Planet pins in a robot's reducer need support at their rear ends, and the planets must not slide off them. z runs backward from the outer face of the module's front plate.

- Carrier legs: end at z 17.5, at 60, 180 and 300°. Each has an M3 thread at radius 22 mm and a 3 mm m6 dowel at radius 29 mm, reaching z 20.
- Pins: 6 mm h6, at radius 21 mm, 0, 120 and 240°, ending at z 20.2.
- Thrust washers on the pins, 12 mm across, bear on this part at z 17.5.
- Fixed cover behind: floor at z 20.7, room 70 mm in diameter. Its central collar is 22.4 mm across and reaches forward to z 18.2.
- Way in: the carrier, with this part screwed on, enters from the front through the ring gear, which is 68.6 mm across its tooth tips.
- Load: 357 N at each pin along the circle, both ways; 150 rpm in grease.
- 500 yearly.

Behind the legs there are 3.2 mm to the fixed cover. A plate 2.7 mm thick leaves 0.5 mm of air and sinks the heads of countersunk M3 screws, which are 1.9 mm deep.

The pins push with 357 N each at 21 mm radius, 22.5 N m together. Three dowels at 29 mm pass this to the legs: 259 N each, or 37 MPa of shear. The screws only clamp.

Pin holes are 6.02 mm and dowel holes 3.02 mm, so the plate slides on over six hardened ends and still shares the load. All are reamed in one set-up to keep their pitch, with chamfers on the side that goes on first.

The 67 mm outside passes the ring gear's teeth with 0.8 mm all round. It clears the cover by 1.5 mm and the 24 mm bore clears its collar by 0.8 mm. C45 bears the washers and pins; pressure at a pin is 357 / (6 x 1.9) = 31 MPa. It is turned and parted from bar, and blackened.

The part in build123d (millimetres):

```python
"""Carrier plate."""

import math
from build123d import *

LEAD_IN = 0.3
DOWEL_PLAY = 0.02
CLEARANCE = {2.5: 2.7, 3: 3.2}  # ISO 273 fine
CSK = 2.24
MODULE = 0.7
SUN_TEETH = 20
PLANET_TEETH = 40
PLANET_R, PLANET_ANGLES = MODULE * (SUN_TEETH + PLANET_TEETH) / 2, (0, 120, 240)
GEAR_Z = 7
GEAR_W = 10
GEAR_BACK = GEAR_Z + GEAR_W
NEEDLE_BEARING_BORE = 6
PIN_D = NEEDLE_BEARING_BORE
WASHER_T = 0.5
LEG_TOP = GEAR_BACK + WASHER_T
CAGE_D = 67
CAGE_T = 2.7
CAGE_BORE = 24
LEG_ANGLES = (60, 180, 300)
LEG_SCREW_R = 22
LEG_DOWEL_R = 29
LEG_DOWEL_D = 3


def polar(r, angle):
    return r * math.cos(math.radians(angle)), r * math.sin(math.radians(angle))


def circle_of(d, angles, z=0):
    return [(*polar(d / 2, a), z) for a in angles]


def chamfered(points):
    """Corners (r, z) of a profile; a third number is that corner's chamfer."""
    out = []
    for before, (r, z, *cut), after in zip(points[-1:] + points[:-1], points, points[1:] + points[:1]):
        for to in (before, after) if cut else ():
            share = cut[0] / math.hypot(to[0] - r, to[1] - z)
            out.append((r + (to[0] - r) * share, z + (to[1] - z) * share))
        out += [] if cut else [(r, z)]
    return out


def section(*points):
    """Half section of a turned piece."""
    with BuildSketch(Plane.XZ) as half:
        with BuildLine():
            Polyline(*chamfered(list(points)), close=True)
        make_face()
    return half.sketch


def ring_section(bore, outside, z0, z1, cut=LEAD_IN):
    return section((bore / 2, z0, cut), (outside / 2, z0, cut), (outside / 2, z1, cut), (bore / 2, z1, cut))


def countersunk_hole(d, top, depth):
    """Cutter for a through hole from z = 0 to +z with a 90 degree mouth."""
    with BuildPart(mode=Mode.PRIVATE) as hole:
        revolve(section((0, 0), (top / 2, 0), (d / 2, (top - d) / 2), (d / 2, depth), (0, depth)), Axis.Z)
    return hole.part


def facing_front(places):
    return [Location(p, (180, 0, 0)) for p in places]


with BuildPart() as plate:
    revolve(ring_section(CAGE_BORE, CAGE_D, LEG_TOP, LEG_TOP + CAGE_T), Axis.Z)
    for r, angles, d in ((PLANET_R, PLANET_ANGLES, PIN_D), (LEG_DOWEL_R, LEG_ANGLES, LEG_DOWEL_D)):
        with Locations(*circle_of(2 * r, angles, LEG_TOP)):
            add(countersunk_hole(d + DOWEL_PLAY, d + 2 * LEAD_IN, CAGE_T), mode=Mode.SUBTRACT)
    with Locations(*facing_front(circle_of(2 * LEG_SCREW_R, LEG_ANGLES, LEG_TOP + CAGE_T))):
        add(countersunk_hole(CLEARANCE[3], CSK * 3, CAGE_T), mode=Mode.SUBTRACT)

result = plate.part
```
